This is the fixed core of a drone's outrunner motor; we need 20,000 a year. Heights count from the arm's top face, on the motor axis.

- Arm: four M3 screws from below on a 16 mm circle, entering up to 3.5 mm.
- Stator stack: bore 10.6 mm, from 7.7 to 14.7 mm, bonded on. Its coils hang down to 5.8 mm outside a radius of 6.8 mm.
- Two bearings, 4 x 9 x 4 mm: the lower starts at 2.3 mm, the upper ends at 14.7 mm.
- Shaft end: a 5 mm washer and a screw head hang below the lower bearing, down to 0.3 mm.
- Spinning bell: lower edge at 5.9 mm.

The rotor pulls up with 18 N through the lower bearing, and the stack reacts 0.2 N m. Mass matters, and the motor runs hot and dusty.

Both bearings have to line up, so the part is a turning, in 7075-T6, with the legs milled last.

The bearing seats are bored 0.01 mm under the 9 mm rings for a light press. Between them the bore narrows to 7.8 mm. The lower bearing bears up against that shoulder, so the 18 N doesn't rely on the press fit.

The column is 10.56 mm across, which leaves 0.04 mm for glue. Its wall round the upper bearing is only 0.8 mm, but the bonded stack surrounds it. The glue carries 200 / (π x 10.6 x 7 x 5.3) = 0.16 MPa. A 12.6 mm neck gives the stack a ledge and stays inside the coils.

Below, a recess 11 mm wide and 2 mm deep clears washer and screw head. The 22 mm flange is 3.5 mm thick and cut to four legs 5.6 mm wide, each with one M3 thread through its full thickness.

The model, in build123d:

```python
"""Motor base."""

import math
from build123d import *

MOTOR_PCD = 16
BASE_T, BASE_D, LEG_W, BASE_HUB_D, NECK_D = 3.5, 22, 5.6, 15, 12.6
BASE_RECESS_D, BASE_RECESS = 11, 2
STATOR_Z = 7.7
STATOR_BORE = 10.6
SHEET_T, SHEETS = 0.35, 20
STATOR_H = SHEET_T * SHEETS
COLUMN_TOP = STATOR_Z + STATOR_H
BEARING_D = 9
BEARING_W = 4
LOW_BEARING_Z, COLUMN_BORE, BEARING_PRESS, GLUE_PLAY = 2.3, 7.8, 0.01, 0.04


def polar(radius, degrees):
    return radius * math.cos(math.radians(degrees)), radius * math.sin(math.radians(degrees))


def turned(corners, degrees):
    """Corners (x, y, radius) turned about the origin."""
    c, s = polar(1, degrees)
    return [(x * c - y * s, x * s + y * c, *rest) for x, y, *rest in corners]


def outline(corners, grow=0):
    """A face inside the corners (x, y) or (x, y, radius), all of its edges moved out by grow."""
    points = [Vector(c[0], c[1]) for c in corners]
    if sum(a.cross(b).Z for a, b in zip(points, points[1:] + points[:1])) < 0:
        return outline(corners[::-1], grow)
    runs = []
    for k, corner in enumerate(corners):
        come, go = (points[k] - points[k - 1]).normalized(), (points[(k + 1) % len(points)] - points[k]).normalized()
        turn = math.atan2(come.cross(go).Z, come.dot(go))
        out = Vector(come.Y + go.Y, -come.X - go.X).normalized()
        at = points[k] + out * (grow / math.cos(turn / 2))
        radius = corner[2] + math.copysign(1, turn) * grow if len(corner) > 2 and abs(turn) > 1e-6 else 0
        if radius > 0:
            back, sag = radius * math.tan(abs(turn) / 2), radius * (1 / math.cos(turn / 2) - 1)
            runs.append([at - come * back, at - out * math.copysign(sag, turn), at + go * back])
        else:
            runs.append([at])
    edges = []
    for run, after in zip(runs, runs[1:] + runs[:1]):
        edges += [Edge.make_three_point_arc(*run)] if len(run) == 3 else []
        edges.append(Edge.make_line(run[-1], after[0]))
    return Face(Wire(edges))


def lathe_section(corners):
    """A section (radius, z) to revolve about z."""
    return Plane.XZ * outline(corners)


MOTOR_HOLES = [polar(MOTOR_PCD / 2, 45 + 90 * k) for k in range(4)]
LEAD_IN = 0.2


def leg_gap():
    """The room between two legs, about +x."""
    floor, far, shift = BASE_HUB_D / 2, BASE_D / 2 + 4, LEG_W / math.sqrt(2)
    return [(far, shift - far), (far, far - shift), (floor, floor - shift, 2.2), (floor, shift - floor, 2.2)]


seat, bore, column = (BEARING_D - BEARING_PRESS) / 2, COLUMN_BORE / 2, (STATOR_BORE - GLUE_PLAY) / 2
section = [(seat + LEAD_IN, BASE_RECESS), (BASE_RECESS_D / 2, BASE_RECESS), (BASE_RECESS_D / 2, 0), (BASE_D / 2, 0), (BASE_D / 2, BASE_T), (NECK_D / 2, BASE_T),
           (NECK_D / 2, STATOR_Z), (column, STATOR_Z), (column, COLUMN_TOP - LEAD_IN), (column - LEAD_IN, COLUMN_TOP), (seat + LEAD_IN, COLUMN_TOP), (seat, COLUMN_TOP - LEAD_IN),
           (seat, COLUMN_TOP - BEARING_W), (bore, COLUMN_TOP - BEARING_W), (bore, LOW_BEARING_Z + BEARING_W), (seat, LOW_BEARING_Z + BEARING_W), (seat, BASE_RECESS + LEAD_IN)]
with BuildPart() as base:
    revolve(lathe_section(section), Axis.Z)
    with BuildSketch():  # leaves four legs
        for k in range(4):
            add(outline(turned(leg_gap(), 90 * k)))
    extrude(amount=BASE_T, mode=Mode.SUBTRACT)
    with Locations(*[(x, y, BASE_T) for x, y in MOTOR_HOLES]):
        Hole(1.5, BASE_T)

result = base.part
```
